- Left side of an incubator's heated chamber, and the upright that carries hood, liner and covers.
- Points are (rearward, above bench) in mm; depths run outward from the chamber face.
- Housing outline: (-168,106), (30,203), (127,525), (362,516), (369,116), (332,20). The hood's seal sits on the first two edges.
- Side cover: depth 20; standoffs at (-157,76), (-183,39), (299,378), (305,85).
- Base: height 28; M5 at -120, 45, 210, depth -10.5.
- Hinge block: M5 at (148,489), (192,499), (192,469).
- Gas spring: 10 mm boss at (66,179); 100 N, 18 mm inside.
- Console: screws at (-288,95), (-309,80), depth -11.5, on a 35.7° slope.
- M4: top cover at 188, 334, depth -9.5; rear cover at heights 150, 470, depth 12; heater panel (323,190), (323,470); weld studs of the side cover (-80,134), (46,213), (240,143). The liner's panels are spot welded to the chamber face.
- M8 x 0.75 sensors: (160,395); seal edge, 25 mm from (-168,106), depth 11.5.
- Cables: 16 mm at (215,470), (120,60); 5 mm clips at (-110,60), (60,60).
- Mains switch: 32 x 38 mm opening at (-252,66), as in the right wall. The switch is on that side, so here it stays empty.
- 80 °C, ethanol; 1,500 yearly.

One sheet has to close the chamber and hold nearly everything round it, so I make it from 2 mm stainless, laser cut and bent. Stainless stands the warmth, spills and ethanol without paint.

Flanges do the joining. Along the front and rear edges they turn outward and end 0.5 mm short of the side cover. The front ones give the seal a ledge, and the rear one takes the rear cover. A foot, a sloping ledge for the console and two tabs for the top cover turn 20 mm inward. All bends have a 2 mm inside radius, so one tool set makes them.

At the knee of the front edge each flange stops 12 mm from the corner. Unfolded they are about 20 mm wide and would overlap within 9 mm of it.

Screws that end in this thin sheet get holes for clinch nuts. The gas spring's boss has a 10.2 mm hole to be welded into, and bends the wall only a little: the spring's 100 N at full length grow to about 130 N with the hood shut. The spring sits in the chamber, so at 80 °C its gas pushes harder still, with 130 x 353/293 = 157 N, and 157 x 0.018 = 2.8 N m. All holes are laser cut in the flat sheet, and loose clearance holes for the screws take up the errors of the bends. Only the two sensor holes are tapped, M8 x 0.75, so they must be cut to 7.25 mm and not to the 8 mm drawn, which is the thread's outside.

CAD program (CadQuery, mm):

```python
"""Left wall. Lies in the side view, x rearward and y up, its chamber face on z = 0; outward is -z, so the brief's depths change sign."""

import math

import cadquery as cq

CLEAR = {3: 3.4, 4: 4.5, 5: 5.5, 6: 6.6}
LOOSE = {4: 5.2, 5: 6.6}  # clearance holes across bends
CLINCH = {3: 4.2, 4: 5.4, 5: 6.4}  # holes for self-clinching nuts, of the hardened grade that goes into stainless
SILL = (-168, 106)
KNEE = (30, 203)
BROW = (127, 525)
NAPE, HIP, HEEL = (362, 516), (369, 116), (332, 20)
COVER_X = 287.5
COVER_T = 1.5
WALL_X, WALL_T = 267.5, 2
WALL_OUT = WALL_X + WALL_T
COVER_SCREWS = [(-157, 76), (-183, 39), (299, 378), (305, 85)]
LINER_SCREWS = [(-80, 134), (46, 213), (240, 143)]
TOP_SCREW_X, TOP_SCREW_Y = 258, (188, 334)  # button heads, as the sheet is too thin to countersink
REAR_SCREW_X, REAR_SCREW_Z = 279.5, (150, 470)
GROMMETS = [(215, 470), (120, 60)]
CLIPS = [(-110, 60), (60, 60)]
BULKHEAD_SCREWS = [(323, 190), (323, 470)]
PROBE = (160, 395)
RIDGE = (-264, 137)
PIVOT = (154, 513)
BLOCK_SCREWS = [(-6, -24), (38, -14), (38, -44)]
SENSOR_X = 279
SENSOR_UP = 25
STRUT_LOW = (66, 179)
SLOPE = 35.7
CONSOLE_T = 3
BOSS_X, BOSS_Y, BOSS_DEPTH = 256, (-44, -70), 20
ROCKER = (-252, 66)
FOOT_H = 20
BASE_T, BASE_SCREW_X, BASE_SCREW_Y = 8, 257, (-120, 45, 210)
BASE_Z = FOOT_H + BASE_T


def way(a, b):
    return (cq.Vector(b) - cq.Vector(a)).normalized()


def left(v):
    return cq.Vector(-v.y, v.x)


def shifted(path, d):
    """The polyline that runs d to the left of path."""
    normals = [left(way(a, b)) for a, b in zip(path, path[1:])]
    return [cq.Vector(p) + (m + n) * (d / (1 + m.dot(n))) for p, m, n in zip(path, normals[:1] + normals, normals + normals[-1:])]


def on_line(a, b, y=None, z=None, off=0):
    """The point at y or z of the line that runs off to the left of a-b."""
    a, b = shifted([a, b], off)
    return a + (b - a) * ((y - a.x) / (b.x - a.x) if z is None else (z - a.y) / (b.y - a.y))


def edge(down, ahead):
    """A point measured from the top of the wall's front edge."""
    return cq.Vector(BROW) + way(BROW, KNEE) * down - left(way(BROW, KNEE)) * ahead


def roof(y, under=0):
    return on_line(BROW, NAPE, y=y, off=-under)


def back(z, inside=0):
    return on_line(NAPE, HIP, z=z, off=-inside)


ROOF_UP = left(way(BROW, NAPE))
BACK_OUT = left(way(NAPE, HIP))
EDGE_OUT = left(way(KNEE, BROW))
SILL_OUT = left(way(SILL, KNEE))
SENSOR_AT = cq.Vector(SILL) + way(SILL, KNEE) * SENSOR_UP
BLOCK_POINTS = [(PIVOT[0] + y, PIVOT[1] + z) for y, z in BLOCK_SCREWS]


def holes(body, points, d, depth=4):
    """Holes through the sheet."""
    return body.cut(cq.Workplane().pushPoints(points).circle(d / 2).extrude(depth, both=True))


def flange_holes(body, points, height, axis, d, depth=4):
    """Holes through a flange, at a height above the chamber face."""
    for p in points:
        plane = cq.Plane(origin=(p.x, p.y, height), xDir=(0, 0, 1), normal=axis)
        body = body.cut(cq.Workplane(plane).circle(d / 2).extrude(depth, both=True))
    return body


def flange(a, b, out, up, t, r, height):
    """A square bend that starts at the edge a-b of a sheet's inner face."""
    plane = cq.Plane(origin=(a + b) * 0.5, xDir=out, normal=out.cross(up))
    c = math.sqrt(0.5)
    return (
        cq.Workplane(plane)
        .moveTo(0, 0)
        .threePointArc((r * c, r - r * c), (r, r))
        .lineTo(r, height)
        .lineTo(r + t, height)
        .lineTo(r + t, r)
        .threePointArc(((r + t) * c, r - (r + t) * c), (0, -t))
        .close()
        .extrude((b - a).Length / 2, both=True)
    )


t, bend, outward = WALL_T, 2 * WALL_T, cq.Vector(0, 0, -1)
sill, knee, _ = shifted([SILL, KNEE, BROW], -bend)
slope = cq.Vector(math.cos(math.radians(SLOPE)), math.sin(math.radians(SLOPE)))
desk = [cq.Vector(RIDGE) + slope * y - left(slope) * (BOSS_DEPTH + bend) for y in (BOSS_Y[1] - 8, BOSS_Y[0] + 8)]
under, floor, ledge = COVER_T + bend, BASE_Z + bend, SILL[1] - CONSOLE_T - 1

wall = (
    cq.Workplane()
    .polyline([(-280, floor), *desk, (-266, ledge), on_line(sill, knee, z=ledge), knee, edge(under, -bend), roof(165, under),
               roof(352, under), back(500, 2 * COVER_T + bend), back(HIP[1], 2 * COVER_T + bend), (HEEL[0] - 2, floor)])
    .close()
    .extrude(-t)
)
wall = wall.cut(cq.Workplane().center(*ROCKER).rect(32, 38).extrude(-t).edges("|Z").fillet(3))

for a, b, out in ((sill + way(sill, knee) * 6, knee - way(sill, knee) * 12, SILL_OUT),
                  (knee + way(KNEE, BROW) * 12, edge(42, -bend), EDGE_OUT),
                  (back(490, 2 * COVER_T + bend), back(130, 2 * COVER_T + bend), BACK_OUT)):
    wall = wall.union(flange(a + outward * t, b + outward * t, out, outward, t, t, COVER_X - WALL_OUT - 0.5))
tabs = [(roof(y - 12, under), roof(y + 12, under), ROOF_UP) for y in TOP_SCREW_Y]
for a, b, out in (*tabs, (*desk, left(slope)), (cq.Vector(-145, floor), cq.Vector(235, floor), cq.Vector(0, -1))):
    wall = wall.union(flange(a, b, out, outward * -1, t, t, 20))

wall = flange_holes(wall, [roof(y) for y in TOP_SCREW_Y], WALL_X - TOP_SCREW_X, ROOF_UP, CLINCH[4])
wall = flange_holes(wall, [back(z, COVER_T) for z in REAR_SCREW_Z], WALL_X - REAR_SCREW_X, BACK_OUT, CLINCH[4])
wall = holes(wall, BULKHEAD_SCREWS, CLINCH[4])
wall = flange_holes(wall, [cq.Vector(y, BASE_Z) for y in BASE_SCREW_Y], WALL_X - BASE_SCREW_X, cq.Vector(0, 1), CLINCH[5])
bosses = [cq.Vector(RIDGE) + slope * y - left(slope) * BOSS_DEPTH for y in BOSS_Y]
wall = flange_holes(wall, bosses, WALL_X - BOSS_X, left(slope), 6)
wall = holes(wall, COVER_SCREWS, 7.1)
wall = holes(wall, [STRUT_LOW], 10.2)
wall = holes(wall, LINER_SCREWS, LOOSE[4])
wall = holes(wall, BLOCK_POINTS, CLEAR[5])
wall = holes(wall, CLIPS, 5)
wall = holes(wall, GROMMETS, 16)
wall = holes(wall, [PROBE], 8)
wall = flange_holes(wall, [SENSOR_AT], WALL_X - SENSOR_X, SILL_OUT, 8)

result = wall
```
